The lifting tiller of a tracked machine swings through 52° on two separate steel tubes of 70 mm diameter, one in each of two fixed plates 10 mm thick, and each plate needs a bearing for its tube. The tube enters from behind through a 72 mm slot that ends in an 84.3 mm hole on the pivot axis, and the bearing is then slid along the tube from its free inner end; the plate has M10 threads on a 62 mm radius at 60, 150, 210 and 300° from the slot's direction. Each bearing takes up to 16 kN in mud and dust, moves slowly, and 600 are needed a year.

Once the tube is in, the open slot must be closed again, and the load must not hang on bolts. A 10 mm long spigot of 84 diameter therefore fills the plate's hole and carries the load straight into it. A flange, 152 across and 10 thick, lies against the inner face and takes the four bolts.

The 70.3 bore runs through both, 20 mm long. At 16 kN it sees 16,000 / (70 × 20) = 11 MPa. Cast iron bears that on steel at slow swings, and its graphite helps when grease is short, so I need no separate liner. But dry at 11 MPa in mud it would soon wear, so the grease has its own way in. An M6 grease nipple sits in the middle of the flange's rim, on the slot's side, where the plate leaves room for the grease gun, and from it a 5 mm hole, the core of the nipple's thread, runs straight in to the bore. There a groove along the bore, 4 wide and 1.5 deep, spreads the grease; it stops 3 mm short of both ends. The tiller is set down on the ground for greasing: then the tube bears lightly, and the grease gets round it.

The blank is a plain ring with a step, which suits a sand casting. Bore, spigot and face are turned, and the bolt holes drilled 11 mm. The grease hole is drilled from the rim and tapped M6, 8 deep, and the groove is milled from inside the bore with a small angle head. The bush comes off when worn, without cutting the frame.

CAD program (build123d, mm):

```python
"""Pivot bush. z is the pivot axis, measured from the machine's middle: the plate's inner face lies at z = 300. The plate's slot opens toward +x."""

import math
from build123d import *

def toward(centre, reach, angle):
    return centre[0] + reach * math.cos(math.radians(angle)), centre[1] + reach * math.sin(math.radians(angle))


def bearing_of(a, b):
    """The angle at which b lies from a."""
    return math.degrees(math.atan2(b[1] - a[1], b[0] - a[0]))


def steps(start, *runs):
    """One side of a turned section, as (radius, z): from start, each run is (diameter, where it ends); a third number is its diameter there, if it tapers."""
    points = []
    for diameter, end, *taper in runs:
        points += [(diameter / 2, start), ([diameter, *taper][-1] / 2, end)]
        start = end
    return points


def section(outside, bore=(), edge=0.5):
    """The half section between an outside and a bore, with its square outer edges chamfered."""
    corners = [*outside, *(bore[::-1] or [(0, outside[-1][1]), (0, outside[0][1])])]
    corners = [p for p, q in zip(corners, corners[1:] + corners[:1]) if p != q]
    points = []
    for a, b, c in zip(corners[-1:] + corners, corners, corners[1:] + corners[:1]):
        before, after = math.dist(a, b), math.dist(b, c)
        turn = ((b[0] - a[0]) * (c[1] - b[1]) - (b[1] - a[1]) * (c[0] - b[0])) / before / after
        if turn > 0.99 and b[0] > 0 and min(before, after) > 2 * edge > 0:
            points += [toward(b, edge, bearing_of(b, a)), toward(b, edge, bearing_of(b, c))]
        else:
            points.append(b)
    return [(round(r, 4), round(z, 4)) for r, z in points]


CLEAR = {3: 3.4, 4: 4.5, 5: 5.5, 6: 6.6, 8: 9, 10: 11, 12: 13.5, 14: 15.5, 16: 17.5, 20: 22}
CHEEK_IN, CHEEK = 300, 10  # the plates that carry axle and tiller
TUBE_D, BUSH_SPIGOT = 70, 84
BUSH_BOLTS = [toward((0, 0), 62, a) for a in (60, 150, 210, 300)]
BUSH_FACE = CHEEK_IN - 10
GREASE_Z, GREASE_HOLE, NIPPLE = BUSH_FACE + 5, 5, (6, 8)  # NIPPLE: its thread's size and depth; the hole is the thread's core, and runs on to the bore
GREASE_GROOVE = (4, 1.5, 14)  # wide, deep, long
PIVOT_BUSH = section(steps(BUSH_FACE, (152, CHEEK_IN), (BUSH_SPIGOT, CHEEK_IN + CHEEK)), steps(BUSH_FACE, (TUBE_D + 0.3, CHEEK_IN + CHEEK)))


def half_section(points):
    with BuildSketch(Plane.XZ) as half:
        Polygon(*points, align=None)
    return half.sketch


def discs(diameter, centres, plane=Plane.XY):
    with BuildSketch(plane) as shape:
        with Locations(*centres):
            Circle(diameter / 2)
    return shape.sketch


def drill(diameter, centres, plane=Plane.XY, depth=None):
    """Holes along the plane's normal in the piece being built: right through, or from the plane to a depth."""
    extrude(discs(diameter, centres, plane if depth else plane.offset(-2000)), amount=depth or 4000, mode=Mode.SUBTRACT)


with BuildPart() as bush:
    revolve(half_section(PIVOT_BUSH), Axis.Z)
    drill(CLEAR[10], BUSH_BOLTS)
    drill(GREASE_HOLE, [(0, GREASE_Z)], Plane.YZ, 80)
    drill(NIPPLE[0], [(0, GREASE_Z)], Plane.YZ.offset(152 / 2 - NIPPLE[1]), NIPPLE[1] + 5)
    with BuildSketch(Plane.YZ):  # the groove, in the middle of the bore's length
        with Locations((0, CHEEK_IN)):
            SlotOverall(GREASE_GROOVE[2], GREASE_GROOVE[0], rotation=90)
    extrude(amount=(TUBE_D + 0.3) / 2 + GREASE_GROOVE[1], mode=Mode.SUBTRACT)

result = bush.part
```
